This part holds a tiny video camera in the soft cover of a drone and lets the user tilt it by hand. Distances run along the lens from the tilt axis, forward positive; 2,000 a year.
- Camera, 1.8 g: lens head 8.8 mm across from +1.2 to +7.0, stem 7 mm across behind it, then an 11 mm square holder whose front face is at −2.2 and whose back, at −4.2, carries a wider board, 14 mm high and 13.6 mm wide. It is fitted lens first from behind and glued.
- Cover: two soft cheeks, inner faces 13.8 mm apart, each with an M2 x 5 screw on the tilt axis, heads seated 8.8 mm from the middle.
- The tilt must stay where it's put.
- The cover's end stops meet the part's front at +2.2, at both ends of a 25 degree swing. Room between the cheeks is 12.8 mm high back to −4.2, and higher behind that, where the camera's board sits.
- Frequent crashes, −5 to 35 °C.

With soft cheeks on both sides, the part between them has to be rigid, or nothing would build up the friction. It is a solid PETG ring, printed because it is small and needs no tool.

The ring is 12 mm high, 13.8 mm wide and 4.4 mm thick, which puts its front face on the stops at +2.2. A round pad on each side stands out 0.3 mm and is drawn into the cheek by the screw. The screws cut into 1.7 mm pilot holes and find 2.7 mm of plastic between pad and lens hole.

That hole is 9.0 mm, so the 8.8 mm lens head slides through from behind, helped by a 0.3 mm lead-in. Two jaws, 11.1 mm apart and 1.6 mm long, then keep the square holder level while the glue sets.

It prints lying on its front face. The jaws rise without support, and the stops bear on the face that lay on the bed.

CAD program (CadQuery, mm):

```python
"""Camera adapter."""

import cadquery as cq

LEAD_IN = 0.3
HOLDER_W = 11.0
LENS_D = 8.8
CAMERA_PLAY, JAW_L, JAW_H = 0.1, 1.6, 6.0  # the lens head slides through the adapter, and two jaws keep the holder level
CHEEK_IN = 6.9
CHEEK_GRIP = 0.3
SCREW_SEAT = 8.8
ADAPTER_H = 12.0
ADAPTER_T = 4.4
ADAPTER_CORNER = 2.2
ADAPTER_PILOT = 1.7


def make_camera_adapter():
    """A rigid ring. Its two pads are pressed into the soft cheeks, and their friction keeps the tilt."""
    ring = (
        cq.Workplane("XY")
        .box(ADAPTER_H, 2 * CHEEK_IN, ADAPTER_T)
        .edges("|Z").chamfer(ADAPTER_CORNER)
        .edges("|Z").fillet(1.0)
        .faces(">Z").workplane(origin=(0, 0, 0)).hole(LENS_D + 2 * CAMERA_PLAY)
        .faces("<Z").edges(cq.selectors.RadiusNthSelector(-1)).chamfer(LEAD_IN)
    )

    flat, root, tip = HOLDER_W / 2 + CAMERA_PLAY / 2, -ADAPTER_T / 2, -ADAPTER_T / 2 - JAW_L
    jaw = (
        cq.Workplane("YZ")
        .polyline([(flat, root), (flat, tip + LEAD_IN), (flat + LEAD_IN, tip), (CHEEK_IN, tip), (CHEEK_IN, root)])
        .close()
        .extrude(JAW_H / 2, both=True)
    )
    pad = cq.Workplane(
        obj=cq.Solid.makeCone(
            ADAPTER_T / 2 - 0.1, ADAPTER_T / 2 - 0.4, CHEEK_GRIP,
            pnt=cq.Vector(0, CHEEK_IN, 0), dir=cq.Vector(0, 1, 0),
        )
    )
    pilot = cq.Workplane("XZ").circle(ADAPTER_PILOT / 2).extrude(SCREW_SEAT, both=True)

    return (
        ring
        .union(jaw).union(jaw.mirror("XZ"))
        .union(pad).union(pad.mirror("XZ"))
        .cut(pilot)
    )


result = make_camera_adapter()
```
